Twelve M10 cap screws on a 124 mm circle clamp a robot's aluminium link arm to its shoulder reducer. The joint must pass 3,000 N m at peak, so each screw is tightened to 30 kN. This part lies between the screw heads, which are 16 mm across, and the arm, and keeps the heads from sinking into the aluminium. The arm offers a machined flat floor between radii of 40 and 73 mm about the shoulder axis. Inside that the metal stands higher, as cast. One part serves each robot, 1,500 a year.

Without it, each head would press on π/4 × (16² − 11²) = 106 mm², or 283 MPa, more than cast aluminium should carry. A steel ring 4.76 mm thick (3/16 in) spreads the force to roughly 400 mm², about 75 MPa.

One ring under all twelve screws is easier to fit than twelve loose washers inside a deep hub, and it can't turn with a screw. It spans radii of 50 to 72.5 mm. That leaves 0.5 mm to the outer edge of the machined floor and keeps it clear of the cast middle. The holes are 11 mm.

S355 carries the 283 MPa under the heads. Ring and holes are laser cut from plate, as plain clearance holes need nothing finer.

The model, in build123d:

```python
"""A2 pressure ring."""

import math
from functools import cache
from typing import NamedTuple
from build123d import *

PITCH = {3: 0.5, 4: 0.7, 5: 0.8, 6: 1, 8: 1.25, 10: 1.5, 12: 1.75, 16: 2, 20: 2.5}
CLEAR = {3: 3.4, 4: 4.5, 5: 5.5, 6: 6.6, 8: 9, 10: 11, 20: 22}


class Holes(NamedTuple):
    """Like holes in a face whose normal points out of the metal."""
    face: Plane
    spots: list
    d: float
    depth: float
    kind: str = "drill"  # drill, tap or ream
    through: bool = False
    sink: tuple = (0, 0)  # counterbore: across, deep
    above: float = 0  # metal that stands above the face


def up(z, x=0, y=0):
    return Plane((x, y, z), (1, 0, 0), (0, 0, 1))


def polar(r, angle):
    return r * math.cos(math.radians(angle)), r * math.sin(math.radians(angle))


def ring(r, count, start=None):
    """Spots on a circle; they straddle the x axis unless the first angle is given."""
    return [polar(r, (180 / count if start is None else start) + k * 360 / count) for k in range(count)]


A2_OUTPUT_BOLTS = ring(62, 12)
A3_OUTPUT_BOLTS = ring(49, 12) + ring(36, 6)
RING_THICK, PRESSURE_RINGS = 4.76, {"A2": (50, 72.5, A2_OUTPUT_BOLTS, 10), "A3": (27.5, 57.5, A3_OUTPUT_BOLTS, 8)}  # steel under the screw heads: radii, screws, thread


def broken(outline):
    """An outline of (radius, height), in which a third number chamfers that corner."""
    points = []
    for k, corner in enumerate(outline):
        if len(corner) == 2:
            points.append(corner)
            continue
        for near in (outline[k - 1], outline[(k + 1) % len(outline)]):
            share = corner[2] / math.dist(near[:2], corner[:2])
            points.append(tuple(c + (n - c) * share for c, n in zip(corner[:2], near)))
    return points


def polygon(points, plane=Plane.XY, rounds=()):
    """A sketch through the points; rounds gives a radius for each corner."""
    with BuildSketch() as sketch:
        clockwise = sum((b[0] - a[0]) * (b[1] + a[1]) for a, b in zip(points, [*points[1:], points[0]])) > 0
        Polygon(*(points[::-1] if clockwise else points), align=None)
        for point, radius in zip(points, rounds):
            if radius:
                fillet(sketch.vertices().sort_by_distance((*point, 0))[0], radius)
    return plane.location * sketch.sketch


def turn(outline, plane=Plane.XY, mode=Mode.ADD, rounds=()):
    """Revolves an outline of (radius, height) about the plane's normal."""
    revolve(plane.location * polygon(broken(outline), Plane.XZ, rounds), Axis(plane.origin, plane.z_dir), mode=mode)


def drilled_depth(holes):
    """A blind tapped or reamed hole is drilled deeper than it is finished."""
    return holes.depth + (0 if holes.through else {"drill": 0, "ream": 1, "tap": 2 * PITCH.get(holes.d, 1)}[holes.kind])


def core_size(holes):
    return round({"drill": holes.d, "ream": holes.d - (0.2 if holes.d < 13 else 0.5), "tap": holes.d - PITCH.get(holes.d, 1)}[holes.kind] + 0.001, 1)


def drill(*patterns):
    for holes in patterns:
        over = 1 if holes.through else 0
        steps = [(holes.sink[0], holes.sink[1])] if holes.sink[0] else []
        steps.append((holes.d, holes.depth + over))
        if drilled_depth(holes) > holes.depth:
            steps.append((core_size(holes), drilled_depth(holes)))
        outline = [(0, holes.above), (steps[0][0] / 2, holes.above)]
        for (d, depth), (next_d, _) in zip(steps, [*steps[1:], (0, 0)]):
            outline += [(d / 2, -depth), (next_d / 2, -depth)]
        with BuildPart() as tool:
            turn(outline)
        with Locations(*(holes.face.location * Pos(*spot) for spot in holes.spots)):
            add(tool.part, mode=Mode.SUBTRACT)


def through(thick, spots, d, kind="drill"):
    return Holes(up(thick), spots, d, thick, kind, True)


@cache
def make_pressure_ring(axis):
    inner, outer, screws, d = PRESSURE_RINGS[axis]
    with BuildPart() as part:
        turn([(inner, 0), (outer, 0), (outer, RING_THICK), (inner, RING_THICK)])
        drill(through(RING_THICK, screws, CLEAR[d]))
    return part.part


result = make_pressure_ring('A2')
```
